- The left wall of a mobile robot's base, part of a welded shell.
- Coordinates: x outward from the middle, y to the rear from the axle, z from the floor.
- Below: floor plate, top at z = 104, M4 screws from below at x = 165, y = ±135. Castor nuts, 11 mm across, stand on it at x = 170, y = -228, -166, 191 and 253.
- Above: deck, underside at z = 358, with M4 screws from above at x = 167, y = -178, 20 and 150, and at x = 162, y = -149.
- Outer face at x = 180, rear end at y = 270.
- Inside: a drive wheel, outer face at x = 166.5, y = -70 to 70, which rises to z = 155 when its spring is fully pressed.
- A scanner needs a clear band from z = 210 to 258, from the front back to y = -17. Sheets of 1.5 mm line it above and below.
- The lower front, up to y = -235, belongs to a rounded nose; a flat front sheet covers the upper part from y = -268.5.
- Load: half of the 30 kg above the deck.

With 15 kg to carry, the wall needs stiffness more than strength, and folded edges give that cheaply. It is 1.5 mm DC01, laser cut with two flanges, and powder coated after the shell is welded.

The top flange is 24 mm wide and holds four pressed-in M4 nuts for the deck. It also stiffens the strip above the scanner's band, which is 98.5 mm high and runs forward unsupported by the wall below. The foot flange is only 10 mm wide, which leaves 3.5 mm to the wheel; two tabs, 30 mm long, reach further in to take the nuts of the floor screws. Clearance cuts of 12 mm let the flange pass the castor nuts.

One deck nut sits nearer the edge than the rest: at x = 162 a 24 mm flange would leave it 6 mm, and M4 press nuts ask for about 7, or the edge bulges and the nut holds less. So the top flange is 25 mm wide around that nut, from y = -159 to -139, which gives it 7 mm.

The band is cut from z = 208.5 to 259.5, so the two 1.5 mm lining sheets leave the full 48 mm open. The lower front stops at y = -235 for the nose, and a small bevel clears the bend of the upper front sheet.

The part in CadQuery (millimetres):

```python
"""Left side. Outward is -x here: the outer face is at x = -180."""

import cadquery as cq

SIDES = (-1, 1)


def both_sides(*spots):
    """The spots, and their mirror images across the robot's middle plane."""
    return [(s * x, y) for s in SIDES for x, y in spots]


def corners(x, y, about=(0, 0)):
    """Four spots, x and y to each side of a middle."""
    return [(about[0] + sx * x, about[1] + sy * y) for sx in SIDES for sy in SIDES]


CLINCH = {4: (5.4, 7.9, 2), 5: (6.4, 8.7, 2), 6: (8.7, 11, 4)}  # hole, body across, body high
HALF_W, HALF_L = 180, 270
SHEET = 1.5  # also the inside radius of its bends
FLOOR_Z, FLOOR_T = 100, 4
FLOOR_TOP = FLOOR_Z + FLOOR_T
DECK_Z, DECK_T = 360, 2
SHELL_TOP = DECK_Z - DECK_T
SLOT_Z0, SLOT_Z1, SLOT_END = 210, 258, -17
NOSE_LEG = 35
TOP_FLANGE, FOOT_FLANGE, TAB_W, TAB_L = 24, 10, 23, 30
NUT_FLANGE, NUT_FLANGE_L = 25, 20  # the top flange is wider around the nut nearest its edge
SHELL_SCREWS = corners(165, 135)
DECK_SCREWS = both_sides((167, -178), (167, 20), (167, 150))
CASTOR_HOLES = (51.5, 61.5)
CASTORS = both_sides((144, -197), (144, 222))
CASTOR_SCREWS = [p for c in CASTORS for p in corners(CASTOR_HOLES[0] / 2, CASTOR_HOLES[1] / 2, c)]
TRAY_SCREWS = [(x, -149) for x in (-162, 0, 162)]
FLANGE_NUTS = sorted(DECK_SCREWS + TRAY_SCREWS[::2])  # in the top flanges of the sides


def holes(z, spots, d, reach=5):
    """Cutters for upright holes, reaching above and below z."""
    return cq.Workplane("XY", origin=(0, 0, z)).pushPoints(spots).circle(d / 2).extrude(reach, both=True)


def block(xs, ys, zs):
    """A box between two values on each axis."""
    size = [b - a for a, b in (xs, ys, zs)]
    return cq.Workplane("XY", origin=(xs[0], ys[0], zs[0])).box(*size, centered=False)


def make_right_side():
    end, tab_x = HALF_L - SHEET, HALF_W - TAB_W
    bend = 2 * SHEET  # outside radius of the bends
    side = (
        cq.Workplane("XZ", origin=(0, HALF_L, 0))
        .moveTo(HALF_W - FOOT_FLANGE, FLOOR_TOP)
        .lineTo(HALF_W - bend, FLOOR_TOP)
        .tangentArcPoint((HALF_W, FLOOR_TOP + bend), relative=False)
        .lineTo(HALF_W, SHELL_TOP - bend)
        .tangentArcPoint((HALF_W - bend, SHELL_TOP), relative=False)
        .lineTo(HALF_W - TOP_FLANGE, SHELL_TOP)
        .lineTo(HALF_W - TOP_FLANGE, SHELL_TOP - SHEET)
        .lineTo(HALF_W - bend, SHELL_TOP - SHEET)
        .tangentArcPoint((HALF_W - SHEET, SHELL_TOP - bend), relative=False)
        .lineTo(HALF_W - SHEET, FLOOR_TOP + bend)
        .tangentArcPoint((HALF_W - bend, FLOOR_TOP + SHEET), relative=False)
        .lineTo(HALF_W - FOOT_FLANGE, FLOOR_TOP + SHEET)
        .close()
        .extrude(HALF_L + end)
    )

    tabs = [(x, y) for x, y in SHELL_SCREWS if x > 0]
    for _, y in tabs:
        side = side.union(block((tab_x, HALF_W - FOOT_FLANGE), (y - TAB_L / 2, y + TAB_L / 2), (FLOOR_TOP, FLOOR_TOP + SHEET)))
    nut_y = TRAY_SCREWS[-1][1]
    side = side.union(block((HALF_W - NUT_FLANGE, HALF_W - TOP_FLANGE), (nut_y - NUT_FLANGE_L / 2, nut_y + NUT_FLANGE_L / 2), (SHELL_TOP - SHEET, SHELL_TOP)))

    # the lidar slot, and the room that the two noses take
    slot = (
        cq.Workplane("YZ")
        .polyline([
            (-HALF_L, 0), (NOSE_LEG - HALF_L, 0), (NOSE_LEG - HALF_L, SLOT_Z0 - SHEET), (SLOT_END, SLOT_Z0 - SHEET), (SLOT_END, SLOT_Z1 + SHEET),
            (SHEET - end, SLOT_Z1 + SHEET), (-HALF_L, SLOT_Z1 + 3 * SHEET),
        ])
        .close()
        .extrude(HALF_W + 1)
    )
    return (
        side.cut(slot)
        .cut(holes(FLOOR_TOP, tabs, CLINCH[4][0]))
        .cut(holes(FLOOR_TOP, [(x, y) for x, y in CASTOR_SCREWS if x > tab_x], CLINCH[6][1] + 1))  # room for the castors' nuts
        .cut(holes(SHELL_TOP, [(x, y) for x, y in FLANGE_NUTS if x > 0], CLINCH[4][0]))
    )


result = make_right_side().mirror("YZ")
```
